Operators in gloves close our vacuum valve by hand, with up to 2 N·m, and need a grip for it. We make 1,500 valves a year.

The grip surrounds a knurled brass bush, 22 mm across and 18 mm high, and must never turn or slide on it. The bush's lower face is the datum. An M4 set screw enters the bush radially at 7 mm and has to be reached with a hex key from outside. The valve's cap lies 4.6 mm below the datum when shut. Stay within 80 mm across and 30 mm high.

A thin aluminium disc, 52.8 mm across and 0.5 mm thick, will be glued on top and should lie flush. The line is baked at 150 °C, sometimes with the grip in place.

At 57.4 mm across, 2 N·m takes about 70 N at the rim, which a gloved hand can give. For grip, 144 V-grooves 0.45 mm deep run up the side.

Phenolic bears the bake, where many thermoplastics would soften. It is moulded round the bush, so the knurl is locked in without another fastener, and 1,500 a year can carry the tool.

The side has 0.8° of draft. At their top the grooves run out past a slightly smaller rim, so the cavity draws straight off. Four pockets, 17 mm deep, core out the underside and leave an outer wall of about 4 mm, a 30 mm hub and 8 mm webs. This avoids a solid lump that would cure slowly and sink.

The 4.3 mm key hole runs out through one of the webs, so it never breaks into a pocket. A recess 53 mm across and 0.5 mm deep takes the disc. Total height is 22.3 mm.

The model, in FreeCAD:

```python
"""Knob."""

from math import asin, cos, pi, radians, sin, tan

import FreeCAD as App
import Part
from FreeCAD import Vector

SLIP = 0.1
CHAMFER = 0.6
BONNET_D = 82.55
KNOB_D = 57.4
KNOB_H = 22.3
RIBS, RIB_DEPTH, RIB_H, DRAFT = 144, 0.45, 20, 0.8
RIM_D, RIM_R = 55.7, 1
INLAY_D, INLAY_T = 52.8, 0.5
HUB_D, CORE_D, CORE_DEPTH, WEB_W = 30, 48, 17, 8
BUSH_D = 22
BUSH_H = 18
SET_Z, SET_HOLE_D = 7, 4.3

ORIGIN = Vector(0, 0, 0)
X, Y, Z = Vector(1, 0, 0), Vector(0, 1, 0), Vector(0, 0, 1)


def turned(outline):
    """Revolves a closed outline of (diameter, z) about Z."""
    points = [Vector(d / 2, 0, z) for d, z in outline]
    return Part.Face(Part.makePolygon(points + points[:1])).revolve(ORIGIN, Z, 360)


def side_hole(d, z, start=0):
    """A round along +X at height z, from start out through the piece."""
    return Part.makeCylinder(d / 2, BONNET_D, Vector(start, 0, z), X)


def arc(centre, r, a0, a1):
    """An arc about centre from angle a0 to a1, in radians."""
    points = [centre + Vector(r * cos(a), r * sin(a), 0) for a in (a0, (a0 + a1) / 2, a1)]
    return Part.Arc(*points).toShape()


def pocket_outline(z, inset):
    """The rounded pocket between hub, core and two webs, drawn in by inset."""
    hub, core = HUB_D / 2 + inset, CORE_D / 2 - inset
    web, r = WEB_W / 2 + inset, 2 - inset
    m = web + r
    a_in, a_out = asin(m / (hub + r)), asin(m / (core - r))
    x_in, x_out = (hub + r) * cos(a_in), (core - r) * cos(a_out)
    axis = Vector(0, 0, z)
    return Part.Wire([
        Part.makeLine(Vector(x_in, web, z), Vector(x_out, web, z)),
        arc(Vector(x_out, m, z), r, -pi / 2, a_out),
        arc(axis, core, a_out, pi / 2 - a_out),
        arc(Vector(m, x_out, z), r, pi / 2 - a_out, pi),
        Part.makeLine(Vector(web, x_out, z), Vector(web, x_in, z)),
        arc(Vector(m, x_in, z), r, pi, 3 * pi / 2 - a_in),
        arc(axis, hub, pi / 2 - a_in, a_in),
        arc(Vector(x_in, m, z), r, pi + a_in, 3 * pi / 2),
    ])


def make_knob_moulding():
    taper, rim_z = 2 * tan(radians(DRAFT)), RIB_H + CHAMFER
    knob = turned([(0, 0), (KNOB_D, 0), (KNOB_D - taper * RIB_H, RIB_H), (RIM_D, rim_z), (RIM_D - taper * (KNOB_H - rim_z), KNOB_H), (0, KNOB_H)])
    knob = knob.makeFillet(RIM_R, [e for e in knob.Edges if e.BoundBox.ZMin > KNOB_H - 0.01])
    # the seam lies in a groove, so that it splits no rib
    knob = knob.rotated(ORIGIN, Z, 180 / RIBS)

    groove = Part.makeBox(1.7 * RIB_DEPTH, 1.7 * RIB_DEPTH, 2 * KNOB_H, Vector(0, 0, -KNOB_H))
    groove.Placement = App.Placement(
        Vector(KNOB_D / 2 - RIB_DEPTH, 0, 0),
        App.Rotation(Y, -DRAFT) * App.Rotation(Z, -45),
    )
    knob = knob.cut([groove.rotated(ORIGIN, Z, (i + 0.5) * 360 / RIBS) for i in range(RIBS)])

    pocket = Part.makeLoft([
        pocket_outline(0, 0),
        pocket_outline(CORE_DEPTH, CORE_DEPTH * tan(radians(1.5))),
    ], True, True)
    knob = knob.cut([pocket.rotated(ORIGIN, Z, 90 * i) for i in range(4)])

    knob = knob.cut(Part.makeCylinder(INLAY_D / 2 + SLIP, INLAY_T, Vector(0, 0, KNOB_H - INLAY_T)))
    return knob.cut(Part.makeCylinder(BUSH_D / 2, BUSH_H))


knob = make_knob_moulding()
knob = knob.cut(side_hole(SET_HOLE_D, SET_Z))

result = knob
Part.show(result)
```
